Backbone of a robot's swinging track arm. Datum: outer face at the pivot; x to the tip, z outward.

- Hub inboard, face at z = −12: 73 across, spigot 24 × 3, two 5 mm dowels standing out 3 mm at (24.2, ±14)
- Motor axle outboard: flange 62, sunk to z = −5. Six M5 screws on 48 clamp hub and axle through this piece.
- Roller axles at (112, −43.5), (174, −36.1) and (236, −28.7): 10 mm register, M6 countersunk screws from inboard
- Idler axle at x = 308 ± 5 on a sliding block 28 × 26 × 9.8, drawn by an M4 screw at y = −8, z = −7.2
- A 0.8 mm sheet, drilled to match and with a 75 hole round the hub, closes the inboard face.
- Stay inside the track: radius 84 at the pivot, 47.5 at the tip.
- Load: 455 N at the tip, 38 mm outboard
- Mud and stones; 40 a year

The tip load bends the plate in its own plane, where it is deep, and twists it: 455 N × 44 mm = 20 N m. Twist decides the shape.

I mill it from 12 mm 7075-T6 and pocket it from inboard down to a 1.5 mm skin, with a rim and diagonal ribs 2.5 thick. The sheet, held by twelve M3 screws, closes it into a flat box. At its narrow end, just before the idler, the box encloses about 870 mm², so the sheet sees 20,000 / (2 × 870 × 0.8) = 14 MPa. The screws alone don't hold that. Near the tip they stand 88 mm apart along the edge, so each would carry 20,000 / (2 × 870) × 88 = 1 kN, and an M3 grips with about 0.4 kN. The sheet would slip in its holes and leave the twist to the ribs. So I also bond it to bare metal on rim and ribs with structural epoxy, once the roller screws and the sliding block with its idler screw are in, for the sheet shuts them all in: on the 3 mm rim that is 4 MPa, of about 15 that the epoxy bears. I ask the sheet's designer to leave its bonded face unpainted too.

Metal stays solid where hub and axle clamp. An island only as wide as the hub, 73, would stop short of the sheet's 75 hole, and a 1 mm slit round the hub would let mud into the pockets. So the island is 81 across, which gives the sheet a 3 mm ledge, bonded all round like the rim. The 24 bore and the 62 seat, 5 deep, are cut in one set-up so that motor and pivot share an axis. Each roller has a solid island round its countersunk screw.

At the tip a 40 × 26.4 pocket guides the sliding block, and a slot in its 2 mm floor lets the axle move 10 mm. An 8 mm wall beyond it takes the tension screw's pull.

The model, in CadQuery:

```python
"""Mirrored flipper plate."""

import math
import cadquery as cq

OUTPUT_PILOT = 24
LIMITER_PCD = 56
PIN_OUT = 10
AXLE_FLANGE = 62
AXLE_PCD = 48
AXLE_SINK = 5
FLIPPER = 308
PLATE_T = 12
PLATE_SKIN = 2
SLIDE = 10
FLIPPER_HUB = 73
HUB_LEDGE = 4                                         # solid round the hub: 1 of gap in the sheet's hole, and 3 that the sheet is bonded to
HUB_FLOOR = 7
POCKET_SKIN = 1.5
RIB_CROSSINGS = ((62, 0), (155, 0), (250, 0))         # diagonal ribs keep the plate from twisting
PULLEY_D = 168
IDLER_D = 95
ROLLER_D = 55
TAPER = math.asin((PULLEY_D - IDLER_D) / 2 / FLIPPER)
ROLLERS = [(x, ((PULLEY_D - ROLLER_D) / 2 - x * math.sin(TAPER)) / math.cos(TAPER)) for x in (112, 174, 236)]
COVER_SCREWS = [(x, s * y) for x, y in ((12, 46), (92, 49), (202, 42), (290, 32)) for s in (1, -1)] + [*RIB_CROSSINGS, (338, -2)]
JACK_Y, JACK_Z, JACK_SEAT = 8, -7.2, FLIPPER + 27
PITCH = {2: 0.4, 2.5: 0.45, 3: 0.5, 4: 0.7, 5: 0.8, 6: 1}
CLEAR = {2: 2.4, 2.5: 2.9, 3: 3.4, 4: 4.5, 5: 5.5, 6: 6.6}
EDGE = 0.4


def polar(radius, angle):
    return radius * math.cos(math.radians(angle)), radius * math.sin(math.radians(angle))


LIMITER_PINS = [polar(LIMITER_PCD / 2, s * 30) for s in (1, -1)]
FLIPPER_EDGE = [(0, 52), (118, 55), (205, 47.5), (FLIPPER + 4, 35.7)]


def inboard():
    """The inboard face, looking into the plate."""
    return cq.Workplane("XY", origin=(0, 0, -PLATE_T))


def flipper_outline(height, inset=0):
    points = [(x, inset - y) for x, y in FLIPPER_EDGE] + [(x, y - inset) for x, y in FLIPPER_EDGE[::-1]]
    return (
        inboard().polyline(points).close().extrude(height)
        .union(inboard().circle(FLIPPER_EDGE[0][1] - inset).extrude(height))
        .union(inboard().center(FLIPPER, 0).circle(36 - inset).extrude(height))
    )


def make_pockets():
    depth = PLATE_T - POCKET_SKIN
    pockets = (
        flipper_outline(depth, 3)
        .cut(inboard().circle(FLIPPER_HUB / 2 + HUB_LEDGE).extrude(depth))
        .cut(inboard().center(FLIPPER + 16, 0).rect(82, 32).extrude(depth))
        .cut(inboard().pushPoints(COVER_SCREWS).circle(5).extrude(depth))
        .cut(inboard().pushPoints(ROLLERS).circle(13.5).extrude(depth))
    )
    for x, y in RIB_CROSSINGS:
        for angle in (45, -45):
            rib = inboard().rect(2.5, 150).extrude(depth).rotate((0, 0, 0), (0, 0, 1), angle)
            pockets = pockets.cut(rib.translate((x, y, 0)))
    pockets = pockets.cut(inboard().center(18, 0).rect(24, 120).extrude(depth))

    # drop the small pockets and round the corners of the others
    return (
        pockets.faces("<Z").filter(lambda face: face.Area() > 400)
        .wires().toPending()
        .offset2D(-3.5)
        .offset2D(3.5)
        .extrude(depth, combine=False)
    )


def make_flipper_plate():
    """Rollers on its +y side; pocketed from the inboard face."""
    part = flipper_outline(PLATE_T).cut(make_pockets())

    # axle flange seat and output pilot, with their lead-ins
    flange, pilot = AXLE_FLANGE / 2, OUTPUT_PILOT / 2
    hub = (
        cq.Workplane("XZ")
        .polyline([
            (0, -PLATE_T),
            (pilot + EDGE, -PLATE_T),
            (pilot, -PLATE_T + EDGE),
            (pilot, -AXLE_SINK),
            (flange, -AXLE_SINK),
            (flange, -EDGE),
            (flange + EDGE, 0),
            (0, 0),
        ])
        .close()
        .revolve(360, (0, 0, 0), (0, 1, 0))
    )
    part = (
        part.cut(hub)
        .cut(inboard().polarArray(AXLE_PCD / 2, 0, 360, 6).circle(CLEAR[5] / 2).extrude(PLATE_T))
        .cut(inboard().pushPoints(LIMITER_PINS).circle(CLEAR[5] / 2).extrude(PIN_OUT - HUB_FLOOR + 0.5))
    )

    # the sheet is also bonded, to rim, ribs and the ledge round the hub
    part = (
        part.cut(inboard().pushPoints(COVER_SCREWS).circle((3 - PITCH[3]) / 2).extrude(7 + 3 * PITCH[3]))
        .cut(inboard().pushPoints(COVER_SCREWS).circle(3 / 2).extrude(7))
    )

    # roller screws, with the countersink of ISO 10642
    head, shank = 1.12 * 6, CLEAR[6] / 2
    roller_screw = (
        cq.Workplane("XZ")
        .polyline([
            (0, -PLATE_T),
            (head, -PLATE_T),
            (shank, -PLATE_T + head - shank),
            (shank, -PLATE_SKIN),
            (5, -PLATE_SKIN),
            (5, 0),
            (0, 0),
        ])
        .close()
        .revolve(360, (0, 0, 0), (0, 1, 0))
    )
    for x, y in ROLLERS:
        part = part.cut(roller_screw.translate((x, y, 0)))

    # tensioner
    depth = PLATE_T - PLATE_SKIN
    tensioner = inboard().center(FLIPPER - 1, 0).rect(40, 26.4).extrude(depth).edges("|Z").fillet(3.5)
    slot = cq.Workplane("XY", origin=(FLIPPER, 0, -PLATE_SKIN)).slot2D(SLIDE + 10.2, 10.2).extrude(PLATE_SKIN)
    jack = inboard().center(JACK_SEAT + 12.5, JACK_Y).rect(25, 10.4).extrude(depth).edges("|Z").fillet(1.7)
    jack_hole = cq.Workplane("YZ", origin=(JACK_SEAT, JACK_Y, JACK_Z)).circle(CLEAR[4] / 2).extrude(-8)
    return part.cut(tensioner).cut(slot).cut(jack).cut(jack_hole)


def make_mirrored_flipper_plate():
    return make_flipper_plate().mirror("XZ")


result = make_mirrored_flipper_plate()
```
